When mineral oil surges through a transformer's 50 mm pipe at 1.0 m/s, within 15%, this flap must tip 20° downstream and trip the relay. It turns on a fixed 4 mm pin between plates 36 mm apart.

From that pin, in mm downstream / up:

- Pipe axis: 40 up. Chamber wall: 43 mm radius about 28.5 downstream.
- Float to shield from the stream, 33 wide: underside 54 up.
- Float's rocker: an 11.5 mm round at 10.9 / 65.3, turning about 24.5 / 59. Lift it at least 25°, but only after the flap has broken loose.
- Fixed 6 mm stop sleeve: 22.8 / 3.2.
- Disc magnet to carry, 8 × 4: 34.9 / 8.7, outer face 16.8 from mid-width. An adjustable magnet above holds it with roughly 19 N mm.
- Test finger over that magnet's axis: descends from 22 to 2 up, with at most 21 N.

Oil is -20 to 100 °C. A 10 g, 11 ms knock mustn't trip it. We make 2,000 a year, in tools without slides.

Drag has to beat the holding magnet, so a 13 × 34 mm plate stands in the top of the stream, 57.5 mm above the pivot. Fully in a 1.0 m/s stream it would feel ½ × 880 × 1.2 × 0.000442 = 0.23 N, or 13 N mm. Stem drag and faster flow round the plate must add the rest; the magnet is adjusted to suit on test.

The plate reaches below the float's underside and leans 15° upstream at its top, turning oil beneath the float.

A 48° ramp starts 6.4 mm clear of the rocker and meets it after about 8°, so the float's lift doesn't set the release. By 20° it has turned the rocker about 44°.

The tail's 11.5 mm tube holds the magnet. Its top is 7.5 mm below the finger, whose last 12.5 mm tips the flap fully. A slot round the sleeve stops it both ways.

Injection-moulded PA6-GF30 is non-magnetic. The 2.4 mm web is edge-on to the flow and light against knocks, which still need testing. All features draw along the pivot, so no slides.

The model, in build123d:

```python
"""Surge flap. A light plate on a stem that ends in a ramp; its tail is held up by a magnet and pressed down by the test finger.

The origin is on the pivot's axis at mid-width: X runs upstream, against the brief's downstream figures, Y up and Z along the pivot."""

from math import cos, degrees, radians, sin, tan
from build123d import *

MOULD_DRAFT = 0.6
BLEND = 3
FLAP_TUBE, FLAP_STOP, FLAP_SWING = (36, 166), (23, 172), 20
PLATE_AT, PLATE_H, PLATE_T, PLATE_ANGLE = (3.5, 57.5), 13, 2, 75  # the flap's plate covers the top of the inlet and shields the trip float
FLAP_KNEE, FLAP_GUSSET = 53, 9
RAMP_TOP, RAMP_ANGLE, RAMP_L = (10.3, 70.7), 48, 20  # two fifths into its swing the flap starts to lift the trip float's tube
HUB_D, HUB_L, HUB_BORE, WEB_T, ARM_W = 8, 34.8, 4.2, 2.4, 7
SLEEVE_D = 6
STOP_PLAY = 0.3
STOP_RIM = 2
TUBE_D, TUBE_L, TUBE_BORE = 11.5, 34, 7
MAGNET_L = 4
POCKET_D = 8.1
POCKET_Z = 12.8
UP = (Align.CENTER, Align.CENTER, Align.MIN)


def polar(r, angle, centre=(0, 0)):
    return centre[0] + r * cos(radians(angle)), centre[1] + r * sin(radians(angle))


def outline(*points):
    """A polygon; a point's third number rounds that corner."""
    with BuildSketch() as sketch:
        Polygon(*[p[:2] for p in points], align=None)
        for p in points:
            if len(p) == 3:
                fillet(sketch.vertices().sort_by_distance((p[0], p[1], 0))[0], p[2])
    return sketch.sketch


def turned(*points):
    """An outline of (radius, height) revolved about Z."""
    with BuildPart() as part:
        with BuildSketch(Plane.XZ):
            add(outline(*points))
        revolve(axis=Axis.Z)
    return part.part


def drafted(sketch, height, angle):
    """A sketch extruded up or down from z = 0, its sides leaning in by angle."""
    with BuildPart() as part:
        extrude(sketch, height, dir=(0, 0, 1))
        draft(part.faces().filter_by(Axis.Z, reverse=True), Plane.XY, angle if height > 0 else -angle)
    return part.part


def stop_arc(stop, swing):
    """Centre line of the slot in which a stop sleeve ends the swing both ways."""
    (r, angle), short = stop, degrees(STOP_PLAY / stop[0])
    return Edge.make_circle(r, start_angle=angle - swing + short, end_angle=angle - short)


def rocker(web, stop, swing, tube, plate=None):
    """A hub and a tube for a magnet, on a web in the parting plane."""
    (x, y), lean, mouth = polar(*tube), tan(radians(MOULD_DRAFT)), TUBE_L / 2
    with BuildPart() as part:
        with BuildSketch():
            add(web)
            SlotCenterPoint((x / 2, y / 2), (x, y), ARM_W)
            SlotArc(stop_arc(stop, swing), SLEEVE_D + 2 * (STOP_PLAY + STOP_RIM))
            SlotArc(stop_arc(stop, swing), SLEEVE_D + 2 * STOP_PLAY, mode=Mode.SUBTRACT)
        extrude(amount=WEB_T / 2)
        with BuildSketch():
            Circle(HUB_D / 2)
        extrude(amount=HUB_L / 2, taper=MOULD_DRAFT)
        with BuildSketch(), Locations((x, y)):
            Circle(TUBE_D / 2)
        extrude(amount=mouth, taper=MOULD_DRAFT)
        if plate:
            add(drafted(plate, mouth, MOULD_DRAFT))
        Cone(HUB_BORE / 2, (HUB_BORE + HUB_L * lean) / 2, HUB_L / 2, align=UP, mode=Mode.SUBTRACT)
        with Locations((x, y)):
            add(turned((0, WEB_T / 2), (TUBE_BORE / 2 - POCKET_Z * lean, WEB_T / 2), (TUBE_BORE / 2, POCKET_Z), (POCKET_D / 2, POCKET_Z),
                       (POCKET_D / 2 + MAGNET_L * lean, mouth), (0, mouth)), mode=Mode.SUBTRACT)
        mirror(about=Plane.XY)
    return part.part


half, foot = ARM_W / 2, polar(-RAMP_L, RAMP_ANGLE, RAMP_TOP)
with BuildSketch() as plate, Locations(PLATE_AT):
    SlotOverall(PLATE_H, PLATE_T, rotation=PLATE_ANGLE)
web = outline((half, 0), (half, FLAP_KNEE), (*polar(STOP_RIM, RAMP_ANGLE - 90, RAMP_TOP), 0.8), (*RAMP_TOP, 0.8),
              (*foot, BLEND), (foot[0], FLAP_GUSSET), polar(FLAP_GUSSET, FLAP_TUBE[1]))

result = rocker(web, FLAP_STOP, FLAP_SWING, FLAP_TUBE, plate.sketch)
```
